Design the load-bearing back of a microwave drawer's door. It faces the oven's mouth, makes half of the microwave seal and carries the food bin.

Datum: the oven's front plane, x right, y up, z toward the room. The mouth spans x ±212, y -95 to 87.
- Seal: a flat face at z = 0.3 round the mouth, then a groove 15 mm wide with its floor at z = 16.2. Separate strips form its outer wall at x ±240, y ±123; their feet reach 12 mm farther out.
- Three arms bear on the z = 16.2 plane, with M4 screws at (±266, -84), (±266, 60), (±72, -149). Their heads reach 8 mm beyond the screws.
- Door front: 3.5 mm screws at (±266, -139), (±266, 119).
- Bin: joined to the flat face from y -86 to -68, over x ±176; 120 N acts 203 mm behind the front plane. Two rollers under its rear, 387 mm behind that plane, run on the oven's floor.
- View: 342 x 109 mm, centred at y -3.5, through a perforated steel screen of 366 x 133 mm that keeps the microwaves in. It is welded to the room side of the flat face.

Steam; 20,000 a year.

One surface has to seal and another has to carry, 16 mm apart, with no gap between them. A drawn pan gives both without a seam, so I press it from 1.2 mm mild steel and powder coat it after welding.

The raised middle is 450 x 216 mm. Its side is the groove's inner wall, and it laps the mouth by 13 mm at the sides and bottom, 8.8 mm of that flat after the edge radius. The flange, 556 x 299 mm, is the groove's floor. It runs 4 mm beyond the arms' heads and 3 mm beyond the upper strip's feet.

The rollers under the bin's rear take 120 x 219 / 403 = 65 N of its load, which leaves 55 N for the arms. The frame needs them. Without them the load would make 120 x 0.219 = 26 N·m at the arms. Shared by the two side arms, with screws 144 mm apart, that is only 91 N per screw, but the flat face would bend: 120 x 203 / 352 = 69 N·mm on each millimetre of the bin's joint is about 290 MPa in 1.2 mm sheet, above mild steel's yield. Holes of 5.4 mm take M4 clinch nuts, as 1.2 mm of sheet is too thin for a thread. The window is cut 344 x 111 mm, 1 mm clear of the view all round. That leaves the screen an 11 mm border to be welded by.

The model, in FreeCAD:

```python
"""Door frame. Its raised middle is the sealing face, 0.3 off the front plate; its wall and flange are two sides of the choke

The model is turned half round y: its z starts at the flange's room side, 17.4 in front of the oven's front plane, and runs toward the oven.
Heights among the constants count from 175 below y = 0.
"""

import FreeCAD as App
import Part
from FreeCAD import Vector

WINDOW_W, WINDOW_H, WINDOW_Z = 342, 109, 171.5
FRAME_T = 1.2
CLEAR = 4.2
CAVITY_W = 424
CAVITY_H = 190
FLOOR_Z = 80
SEAL_GAP = 0.3
LAND = 13
FRAME_BACK = 16.2
FRAME_OUTLINE = (556, 14, 313)
SLIDE_Z = 163
SLIDE_T = 12.7
ANGLE_H = 29.3
ARM_SCREW_X = 72
WALL_X = CAVITY_W / 2
MOUTH_Z = FLOOR_Z + CAVITY_H / 2
CHOKE_D = FRAME_BACK + FRAME_T
ARM_Z = ANGLE_H + SLIDE_T
NUT_REACH = ARM_Z + 12


def pairs(*points):
    return [(s * x, *rest) for x, *rest in points for s in (-1, 1)]


DOOR_POINTS = pairs((266, 36), (266, 294))
ARM_NUTS = pairs(
    (WALL_X + NUT_REACH, SLIDE_Z - ARM_SCREW_X),
    (WALL_X + NUT_REACH, SLIDE_Z + ARM_SCREW_X),
    (ARM_SCREW_X, FLOOR_Z - NUT_REACH),
)


def block(w, h, r, y, z0, z1):
    """A plate with round corners, centred on x = 0."""
    plate = Part.makeBox(w, h, z1 - z0, Vector(-w / 2, y - h / 2, z0))
    return plate.makeFillet(r, [e for e in plate.Edges if e.BoundBox.ZLength > 1])


def holes(d, points, depth=4):
    return [
        Part.makeCylinder(d / 2, 2 * depth, Vector(x, y - MOUTH_Z, -depth))
        for x, y in points
    ]


def frame_form(grow):
    """What lies under a drawn pan's inside (grow = 0) or outside (grow = its gauge)."""
    w = CAVITY_W + 2 * (LAND - FRAME_T) + 2 * grow
    h = CAVITY_H + 2 * (LAND - FRAME_T) + 2 * grow
    depth, radius = FRAME_BACK - SEAL_GAP, 3
    raised = block(w, h, 14 + grow, 0, 0, depth + grow)
    rim = [e for e in raised.Edges if e.CenterOfMass.z > depth + grow - 0.1]
    raised = raised.makeFillet(radius + grow, rim)
    base = Part.makeBox(w + 160, h + 160, 20 + grow, Vector(-w / 2 - 80, -h / 2 - 80, -20))
    form = base.fuse(raised).removeSplitter()
    foot = App.BoundBox(
        -w / 2 - 1, -h / 2 - 1, grow - 0.1, w / 2 + 1, h / 2 + 1, grow + 0.1
    )
    return form.makeFillet(
        radius + FRAME_T - grow, [e for e in form.Edges if foot.isInside(e.CenterOfMass)]
    )


w, bottom, top = FRAME_OUTLINE
outline = block(w, top - bottom, 12, (bottom + top) / 2 - MOUTH_Z, 0, 2 * CHOKE_D)
window = block(WINDOW_W + 2, WINDOW_H + 2, 3, WINDOW_Z - MOUTH_Z, FRAME_BACK - 4, FRAME_BACK + 4)

result = (
    frame_form(FRAME_T)
    .cut(frame_form(0))
    .common(outline)
    .cut(window)
    .cut(holes(CLEAR, DOOR_POINTS))
    .cut(holes(5.4, ARM_NUTS))  # for M4 clinch nuts
    .removeSplitter()
)
Part.show(result)
```
